We need 200 a year of the piece that closes the rear of an underwater arm's base tube and takes the arm's removable foot. From the tube's seam at 0, the tube enters with a 32.95 mm spigot, 7 mm long, that carries an O-ring. From the other side comes the foot's 29.95 mm spigot, also with an O-ring; its end must bear at 13.5 mm, drawn up with 2 kN by an M36 x 1 union nut whose face lies at 16.4 mm. Two 3 mm dowels stand 10 mm out of that spigot at 10.2 mm radius, 80 degrees either side of the top. Three M3 tie screws at 11.1 mm radius, one at the top, pull forward with 4 kN in all. A 2.5 mm dowel at the bottom, at 15.1 mm radius, keys the tube. An 11 x 6 mm D-shaped plug sits on the axis, its wide side up, with wires to the front. A 12 mm wide clamp for a 40 mm round must fit outside. Sea water, 300 m.

Everything meets at one cross wall, so I turn the collar from aluminium 6061-T6 as a ring with a 6.2 mm web, mill the web's pockets and hard anodise it. The front bore is 33 mm and 7.3 mm deep. The rear bore is 30 mm, with a 0.8 mm chamfer that leads the O-ring in.

The web carries the tie screws' heads in counterbores 3.2 mm deep, which leave 3 mm under each head and keep the rear face free for the spigot. The foot's dowels pass right through 3.03 mm holes with countersunk mouths, so they find their way before the nut's thread bites. The plug rests on the floor of a D-shaped pocket 2.5 mm deep, and a slot behind it lets the wires through. The tube's dowel is pressed into a reamed blind hole.

The outside stays 40 mm over 16 mm, enough for the clamp. Behind it the M36 x 1 thread starts after a relief.

The model, in FreeCAD:

```python
"""Rear collar. Its web holds the module plug, the tie screws' heads and the keys of both sides; -x is up."""

import math
import FreeCAD as App
import Part
from FreeCAD import Vector

COLLAR_D = 40
SEAM = 0.4  # chamfers at the tube's seam, outside and at the bore's mouth
REAR_COLLAR_L = 16
REAR_RING_L = 12
TUBE_SEAL_D = 33
RELIEF_W = 1.5
BASE_SEAT_DEEP = 7.3
TIES = 3
TIE_R = 11.1
TIE_SINK_D = 5.7
TIE_SINK_DEEP = 3.2
TUBE_KEY_D = 2.5
TUBE_KEY_L = 6
TUBE_KEY_R = 15.1
TUBE_KEY_OUT = 3
SPIGOT_D, SPIGOT_L = 30, 14.5  # bore for the foot's keyed spigot, and that spigot's length
KEY_D = 3
KEY_PLAY = 0.03
KEY_MOUTH_D = 4
REAR_KEYS = (10.2, -80, 80)
PLUG_W, PLUG_NARROW, PLUG_H, PLUG_R = 11, 9.4, 6, 2  # both halves of a module connector lie in pockets of this D, which clock them
PLUG_DEEP = 2.5
WIRE_SLOT = (8.5, 4)
WIRE_ROOM = 4
DOWEL_PRESS = 0.02
REAM_SHORT = 0.5
TUBE_KEY_SEAT = TUBE_KEY_D - DOWEL_PRESS
M3_HOLE = 3.2
UNION_THREAD = 36
UNION_L = 6.5
REAR_WEB = (BASE_SEAT_DEEP, REAR_COLLAR_L + REAR_RING_L - SPIGOT_L)
DOWN = Vector(0, 0, -1)


def polar(radius, degrees):
    return Vector(radius * math.cos(math.radians(degrees)), radius * math.sin(math.radians(degrees)), 0)


def half_section(*corners):
    """Face of a turned piece from corners (diameter, z); a third figure chamfers that corner."""
    spots = [Vector(c[0] / 2, 0, c[1]) for c in corners]
    points = []
    for k, corner in enumerate(corners):
        ways = [(spots[n % len(spots)] - spots[k]).normalize() for n in (k - 1, k + 1)]
        points += [spots[k] + way * corner[2] for way in ways] if corner[2:] else [spots[k]]
    return Part.Face(Part.makePolygon(points + points[:1]))


def plug_section():
    """The D of a module connector, its wide side on +x."""
    x, wide, narrow = (size / 2 - PLUG_R for size in (PLUG_H, PLUG_W, PLUG_NARROW))
    points = [Vector(x, -wide, 0), Vector(x, wide, 0), Vector(-x, narrow, 0), Vector(-x, -narrow, 0)]
    return Part.Face(Part.makePolygon(points + points[:1])).makeOffset2D(PLUG_R)


def wire_slot():
    length, width = WIRE_SLOT
    r, y = width / 2, (length - width) / 2
    return Part.Face(Part.Wire([
        Part.LineSegment(Vector(r, -y, 0), Vector(r, y, 0)).toShape(),
        Part.Arc(Vector(r, y, 0), Vector(0, y + r, 0), Vector(-r, y, 0)).toShape(),
        Part.LineSegment(Vector(-r, y, 0), Vector(-r, -y, 0)).toShape(),
        Part.Arc(Vector(-r, -y, 0), Vector(0, -y - r, 0), Vector(r, -y, 0)).toShape(),
    ]))


def connector_pocket(deep):
    """Seat of either half of a module connector and the room for its wires, from z = 0 downward."""
    seat = plug_section().extrude(DOWN * deep)
    return seat.fuse(wire_slot().extrude(DOWN * (deep + WIRE_ROOM))).removeSplitter()


def key_spots(radius, *angles):
    return [polar(radius, angle) for angle in angles]


def reamed(d, depth):
    """A blind reamed hole, with what is left of its drilled pilot."""
    pilot = round(d, 1) - 0.1
    section = half_section((0, 0), (d, 0), (d, -depth), (pilot, -depth), (pilot, -depth - REAM_SHORT),
                           (0, -depth - REAM_SHORT - pilot / 2 * math.tan(math.radians(20))))
    return section.revolve(Vector(0, 0, 0), Vector(0, 0, 1), 360)


def rear_collar_section():
    end, relief = REAR_COLLAR_L + UNION_L, UNION_THREAD - 1.4
    return half_section((COLLAR_D, 0, SEAM), (COLLAR_D, REAR_COLLAR_L, 0.2), (relief, REAR_COLLAR_L), (relief, REAR_COLLAR_L + RELIEF_W),
                        (UNION_THREAD, REAR_COLLAR_L + RELIEF_W), (UNION_THREAD, end, 0.6), (SPIGOT_D, end, 0.8), (SPIGOT_D, REAR_WEB[1]),
                        (0, REAR_WEB[1]), (0, REAR_WEB[0]), (TUBE_SEAL_D, REAR_WEB[0]), (TUBE_SEAL_D, 0, SEAM))


collar = rear_collar_section().revolve(Vector(0, 0, 0), Vector(0, 0, 1), 360)

web = REAR_WEB[1] - REAR_WEB[0]
cuts = [connector_pocket(PLUG_DEEP)]
for spot in key_spots(*REAR_KEYS):
    cuts.append(Part.makeCylinder((KEY_D + KEY_PLAY) / 2, web, spot, DOWN))
    cuts.append(Part.makeCone(KEY_MOUTH_D / 2, 0, KEY_MOUTH_D / 2, spot, DOWN))  # 90 degree countersink
for n in range(TIES):
    spot = polar(TIE_R, n * 360 / TIES)
    cuts.append(Part.makeCylinder(M3_HOLE / 2, web, spot, DOWN))
    cuts.append(Part.makeCylinder(TIE_SINK_D / 2, TIE_SINK_DEEP, spot, DOWN))

web_top = App.Placement(Vector(0, 0, REAR_WEB[1]), App.Rotation(Vector(0, 0, 1), 180))
for tool in cuts:
    collar = collar.cut(tool.transformed(web_top.toMatrix()))

key_seat = App.Placement(Vector(TUBE_KEY_R, 0, REAR_WEB[0]), App.Rotation(Vector(1, 0, 0), 180))
collar = collar.cut(reamed(TUBE_KEY_SEAT, TUBE_KEY_L - TUBE_KEY_OUT).transformed(key_seat.toMatrix()))

result = collar.removeSplitter()
Part.show(result)
```
